A moving carriage must signal its position to three slotted optical sensors through this part, 40 a year. It is fixed to the carriage's flat side by two M3 threads, level and 26 mm apart; the sensors' slots are 5 mm wide, centred 0.75 mm out from that side, and open from 52 to 61 mm behind the front thread. From the reference position the carriage travels 78 mm down and 52 mm up, with solid stops 1 mm further; the beams lie 93 mm below, 50 mm above and 77 mm above the thread line. The outer two must switch exactly at the ends of travel, and the middle one, adjustable by 5 mm each way, must stay interrupted from its first signal right up to the stop.

Only the edges of this part do any work, so it is a flat laser-cut blank of 1.5 mm DC01, tumbled and blackened. In the 5 mm slot that leaves 1.75 mm on each side.

The heights follow from the beams. The upper edge is 77 − 52 = 25 mm above the screws and the lower edge 93 − 78 = 15 mm below them, 40 mm in all. The middle sensor is the hard case: set 5 mm low, it first switches at +20 mm, and the stop comes at +53 mm. The blade must therefore cover 33 mm, and has 7 mm to spare.

It is 64 mm long, from 5 mm in front of the first screw to 59 mm behind it. That reaches 7 mm into the slots and stays 2 mm off their floors. The corners are rounded to 1.5 mm.

The part in CadQuery (millimetres):

```python
"""Flag. x runs back from its front edge, 5 in front of the first screw, y up from the screws, and z out from the carriage's side.
FLAG_FRONT, FLAG_REAR and FLAG_SCREW_YS count back from the machine's front.
"""

import cadquery as cq

CLEARANCE = {3: 3.4, 4: 4.5, 5: 5.5, 6: 6.6, 10: 11}
SHEET = 1.5
FLAG_FRONT = 185
FLAG_REAR = 249
FLAG_SCREW_YS = (190, 216)
FLAG_BELOW, FLAG_ABOVE = 15, 25  # 40 high: it needs 33 to stay in the middle sensor's beam, set at its lowest, up to the upper stop

flag = (
    cq.Workplane("XY")
    .box(FLAG_REAR - FLAG_FRONT, FLAG_BELOW + FLAG_ABOVE, SHEET, centered=False)
    .translate((0, -FLAG_BELOW, 0))
    .edges("|Z")
    .fillet(1.5)
)
screw_holes = (
    cq.Workplane("XY")
    .pushPoints([(y - FLAG_FRONT, 0) for y in FLAG_SCREW_YS])
    .circle(CLEARANCE[3] / 2)
    .extrude(SHEET)
)

result = flag.cut(screw_holes)
```
